Design the cable seal for the end wall of a plastic electrical plug, 20,000 a year, to keep IP55 round any cable of 8 to 13 mm, which the installer fits on site with hand tools. It sits in a round hole of 15.4 mm in a wall 3.4 mm thick, and is pushed in from outside by hand. Measured from the hole's centre, the wall is flat outside for 12 mm to each side, and the box's floor lies 8.5 mm below; measured from the wall's outer face, a cable clamp begins 6.6 mm inside and takes all pull on the cable, and there is room for 33 mm outside, in air up to 40 °C.

One piece must close on sheaths that differ by 5 mm, so it has steps that the installer cuts back. EPDM stretches enough for this and stays elastic in a warm box.

The end is closed by a 1 mm skin. Cutting it off opens a bore of 7 mm, which an 8 mm cable stretches by 14%. Cutting 4.2 mm off the end opens 9.4 mm, which a 13 mm cable stretches by 38%. A groove 0.3 mm deep round the wider step guides the knife for this second cut. The outer shoulder can't: the bore widens only 1.2 mm below it, so a cut flush with the shoulder leaves 7.2 mm at most, which a 13 mm cable would stretch by over 80%. The groove lies 0.5 mm past the step in the bore, so a cut slightly off leaves no ring of the narrow bore, and 2 mm of the 9.4 mm bore remains to seal. Inside the neck the bore is 13 mm, the size of the largest cable.

The neck is 15.8 mm across, so the hole squeezes it by 0.2 mm a side. Its groove is 3.3 mm wide and grips the 3.4 mm wall between a 17.2 mm flange outside and a 17 mm lip inside. The lip tapers to 15.4 mm, so it starts into the hole by hand.

The rubber is pressed in a mould split lengthwise, which frees both grooves. The bores widen toward the open end, so a single stepped core draws out.

CAD program (build123d, mm):

```python
"""Grommet. Along z, outward from the end wall, whose outer face is z = 0. Its steps are cut off to suit cables of 8 to 13."""

from build123d import *

BASE_WALL = 3.6
ENTRY_D = 15.4

neck, wall = ENTRY_D / 2 + 0.2, BASE_WALL - 0.3
with BuildPart() as p:
    with BuildSketch(Plane.XZ):
        Polygon((0, 7), (4.7, 7), (4.8, 4.5), (6.2, 4.5), (6.26, 3.1), (5.97, 2.8), (6.28, 2.5),  # groove that guides the knife, 0.5 past the bore's step
                (6.3, 2), (8.6, 2), (8.6, 0), (neck, 0), (neck, -wall), (8.5, -wall), (7.7, -wall - 1.8),
                (6.6, -wall - 1.8), (6.5, 0.8), (4.8, 0.8), (4.7, 3.3), (3.6, 3.3), (3.5, 6), (0, 6), align=None)
    revolve(axis=Axis.Z)

result = p.part
```
